We need the fixed part of a drone's outrunner motor. Heights count from its mounting face, which four M4 screws at x ±33, y ±27 hold from below. Two 12 x 24 x 6 mm bearings sit at 2.5 to 8.5 mm and at 24 to 30 mm. The stator, bore 60 mm and 10 high, stands at 17 mm, and its windings hang down to 13. It runs with a 0.4 mm air gap inside a spinning bell, whose 110 mm hem ends 12 mm up.

Three 5.5 mm leads leave side by side toward -x, 8 mm apart. The rotor pulls upward with 135 N through the lower bearing, and torque reaches 5.3 N m. Air has to get in for cooling, and spray comes with it. Volume is 3000 a year.

At 3000 a year a ribbed dish like this is a die casting in A380. Casting can't hold a 0.4 mm air gap, so both bearing seats and the stator's seat are turned in one chucking and share one axis.

The bearing seats are 23.99 mm, a light press. Between them a 21 mm bore leaves two shoulders; the lower one faces down, so the 135 N lift pushes its bearing against solid metal. The stator is bonded on a 59.9 mm seat and rests on a small ledge.

The floor is 2.5 mm thick. Six ribs tie the bearing hub to the stator's seat. The rim stops at 11 mm, 1 mm under the bell. Bosses 9 mm high give the M4 screws thread and stay 4 mm clear of the windings. Six slots of 14 x 9 mm let air in, and a 24 mm notch in the rim passes the leads.

The slots also drain the outer dish, but not the six pockets between hub and stator's seat. Spray that drips in through the vents in the bell's crown would stay there, up to about 38 ml of it. So each pocket has a 4 mm hole through the floor, midway between its ribs and 18.5 mm from the axis.

The part in FreeCAD (millimetres):

```python
"""Motor base."""

import math
import FreeCAD as App
import Part
from FreeCAD import Vector


def quartered(*points):
    """Points of the first quadrant and their mirror images, in order round the origin."""
    half = [*points, *((-x, y) for x, y in reversed(points))]
    return half + [(-x, -y) for x, y in half]


CAST_DRAFT = 2
POD_X = 33
POD_Y = 27
MOTOR_SCREWS = quartered((POD_X, POD_Y))
PHASE_NOTCH = (24, 11.5)
MOTOR_D, BASE_FLOOR, BASE_RIM = 110, 2.5, 11
BEARING = (12, 24, 6)  # 6901
BEARING_Z, BEARING_SEAT, BEARING_SHOULDER, HUB_TOP = (2.5, 24), 23.99, 21, 30
STATOR_BORE = 60
STATOR_Z = 17
STACK = 10
MOTOR_BOSS_H = 9
Z_AXIS = Vector(0, 0, 1)


def boss(d, root, tip, draft=1.0):
    """A round boss or core pin on the z axis: d across at its tip, and wider toward its root."""
    high = abs(tip - root)
    grow = high * math.tan(math.radians(draft))
    return Part.makeCone(d / 2 + grow, d / 2, high, Vector(0, 0, root), Vector(0, 0, tip - root))


def rib(length, thick, root, tip, draft=1.0):
    """A rib along x, of the given thickness at its tip."""
    grow = 2 * abs(tip - root) * math.tan(math.radians(draft))
    outlines = []
    for z, a, b in ((root, (length + grow) / 2, (thick + grow) / 2), (tip, length / 2, thick / 2)):
        outlines.append(Part.makePolygon([Vector(-a, -b, z), Vector(a, -b, z), Vector(a, b, z), Vector(-a, b, z), Vector(-a, -b, z)]))
    return Part.makeLoft(outlines, True)


def phase_notch(z, reach=10):
    """The way of the phase leads, from x = 0 on, open toward z = 0."""
    width, high = PHASE_NOTCH
    high = math.copysign(high, z)
    points = [Vector(0, -width / 2 - 0.6, 0), Vector(0, width / 2 + 0.6, 0), Vector(0, width / 2, high), Vector(0, -width / 2, high)]
    return Part.Face(Part.makePolygon(points + points[:1])).extrude(Vector(reach, 0, 0))


def slot(length, width, high):
    """A slot along x, centred on the z axis, from z = 0 up."""
    a, b = (length - width) / 2, width / 2
    outline = Part.Wire([
        Part.LineSegment(Vector(-a, -b, 0), Vector(a, -b, 0)).toShape(),
        Part.Arc(Vector(a, -b, 0), Vector(a + b, 0, 0), Vector(a, b, 0)).toShape(),
        Part.LineSegment(Vector(a, b, 0), Vector(-a, b, 0)).toShape(),
        Part.Arc(Vector(-a, b, 0), Vector(-a - b, 0, 0), Vector(-a, -b, 0)).toShape(),
    ])
    return Part.Face(outline).extrude(Vector(0, 0, high))


def polar(shape, radius, angle):
    """The shape moved out along x, then turned about the z axis."""
    return shape.translated(Vector(radius, 0, 0)).rotated(Vector(0, 0, 0), Z_AXIS, angle)


BASE_BORE = [(BEARING_SEAT / 2 + 0.4, HUB_TOP), (BEARING_SEAT / 2, HUB_TOP - 0.4), (BEARING_SEAT / 2, BEARING_Z[1]), (BEARING_SHOULDER / 2, BEARING_Z[1]),
             (BEARING_SHOULDER / 2, BEARING_Z[0] + BEARING[2]), (BEARING_SEAT / 2, BEARING_Z[0] + BEARING[2]), (BEARING_SEAT / 2, 0)]
STATOR_SEAT = [(STATOR_BORE / 2 - 0.55, STATOR_Z + STACK), (STATOR_BORE / 2 - 0.05, STATOR_Z + STACK - 0.5), (STATOR_BORE / 2 - 0.05, STATOR_Z), (STATOR_BORE / 2 + 1.2, STATOR_Z)]

r, seat = MOTOR_D / 2, STATOR_BORE / 2
section = [*BASE_BORE, (r, 0), (r - 0.4, BASE_RIM), (r - 2.4, BASE_RIM), (r - 2.9, BASE_FLOOR), (seat + 1.7, BASE_FLOOR), *reversed(STATOR_SEAT),
           (seat - 2, STATOR_Z + STACK), (seat - 3, BASE_FLOOR), (15.5, BASE_FLOOR), (14.5, HUB_TOP)]
points = [Vector(x, 0, z) for x, z in section]
base = Part.Face(Part.makePolygon(points + points[:1])).revolve(Vector(0, 0, 0), Z_AXIS, 360)
base = base.makeFillet(0.8, [e for e in base.Edges if isinstance(e.Curve, Part.Circle) and abs(e.CenterOfMass.z - BASE_FLOOR) < 0.01])

# ribs between the bearings' hub and the stator's seat
web = rib(14, 1.8, 1, STATOR_Z, CAST_DRAFT)
base = base.fuse([polar(web, 21.5, a) for a in range(0, 360, 60)]).removeSplitter()

# drains for the pockets between these ribs
hole = Part.makeCylinder(2, HUB_TOP + 2, Vector(0, 0, -1))
base = base.cut([polar(hole, 18.5, a) for a in range(30, 390, 60)])

pin = boss(8, 1, MOTOR_BOSS_H, CAST_DRAFT)
base = base.fuse([pin.translated(Vector(x, y, 0)) for x, y in MOTOR_SCREWS]).removeSplitter()
base = base.cut([hole.translated(Vector(x, y, 0)) for x, y in MOTOR_SCREWS])

# cooling air enters here
inlet = slot(14, 9, BASE_FLOOR)
base = base.cut([polar(inlet, 42, a) for a in (-15, 15, 75, 105, 255, 285)])

base = base.cut(phase_notch(-1).translated(Vector(-r - 2, 0, BASE_FLOOR + PHASE_NOTCH[1])))

result = base.removeSplitter()
Part.show(result)
```
